- Carries the turn of a front-panel knob to the insulating coupling of a variable capacitor.
- Datum: the panel's front face, on the shaft axis; distances in mm.
- Knob: 6 mm bore from 4.5 to 14.5 in front, M3 set screw 10 in front.
- Brass panel bush: 6.1 mm bore from 2 in front to 10 behind. Its flat rear face runs from 7.5 to 9 mm diameter.
- Coupling: begins 17 behind, 6 mm bore, M3 set screw 22 behind. The capacitor's shaft begins 33 behind; leave 6 mm between the shaft ends.
- Both set screws point the same way, so that the knob's pointer agrees with the capacitor.
- Torque up to 0.2 N m. A pull on the knob must not overstretch the coupling's thin springs.
- Handled in room air; 300 a year.

Besides turning the coupling, the shaft must keep a pull on the knob away from it. A shoulder does that: 7.94 mm in diameter, 0.3 mm behind the bush. A pull can therefore stretch the coupling's springs by 0.3 mm at most.

- **Material:** stainless 303 turned from bar. It needs no plating that would change the running fit.
- **Spindle:** 5.95 mm, for the 6 mm bores and the 6.1 mm bush.
- **Length:** 41 mm, from 14 mm in front of the panel to 27 mm behind it. That puts 9.5 mm in the knob and 10 mm in the coupling, and leaves the 6 mm gap to the capacitor's shaft.
- **Shoulder length:** 5.7 mm, ending 1 mm short of the coupling.
- **Flats:** 9 mm long at both ends, milled on the same side, 2.5 mm from the axis. The set screws cannot slip round on them, and their burrs stay below the round surface.
- **Strength:** a 5.47 mm circle fits inside the flatted section and sees 16 × 200/(π × 5.47³) = 6 MPa.

The part in CadQuery (millimetres):

```python
"""Load shaft: z = 0 is its knob end, 14 mm in front of the panel's front face; z points out at the user."""

import cadquery as cq

BORE, SPINDLE, FLAT, FLAT_L, SPINDLE_OUT = 6, 5.95, 2.5, 9, 14  # 6 mm knob spindles
BUSH_L = 10
LOAD_Y = 50
JOURNAL = 17
COUPLING_L = 26
COUPLING_GAP = 6
EXTENSION_D, END_PLAY = 7.938, 0.3


def extension_length(capacitor_y):
    return SPINDLE_OUT + capacitor_y - JOURNAL - COUPLING_GAP


EXTENSION_NOSE, EXTENSION_TAIL = SPINDLE_OUT + BUSH_L + END_PLAY, (COUPLING_L - COUPLING_GAP) / 2 + 1
length = extension_length(LOAD_Y)

shaft = cq.Workplane("XY").circle(SPINDLE / 2).extrude(-length).edges("%CIRCLE").chamfer(0.3)
collar = (
    cq.Workplane("XY", origin=(0, 0, -EXTENSION_NOSE))
    .circle(EXTENSION_D / 2)
    .extrude(-(length - EXTENSION_NOSE - EXTENSION_TAIL))
)
flats = (
    cq.Workplane("XY")
    .pushPoints([(FLAT + 1, 0, 0), (FLAT + 1, 0, -length)])
    .box(2, BORE, 2 * FLAT_L)
)

result = shaft.union(collar).cut(flats)
```
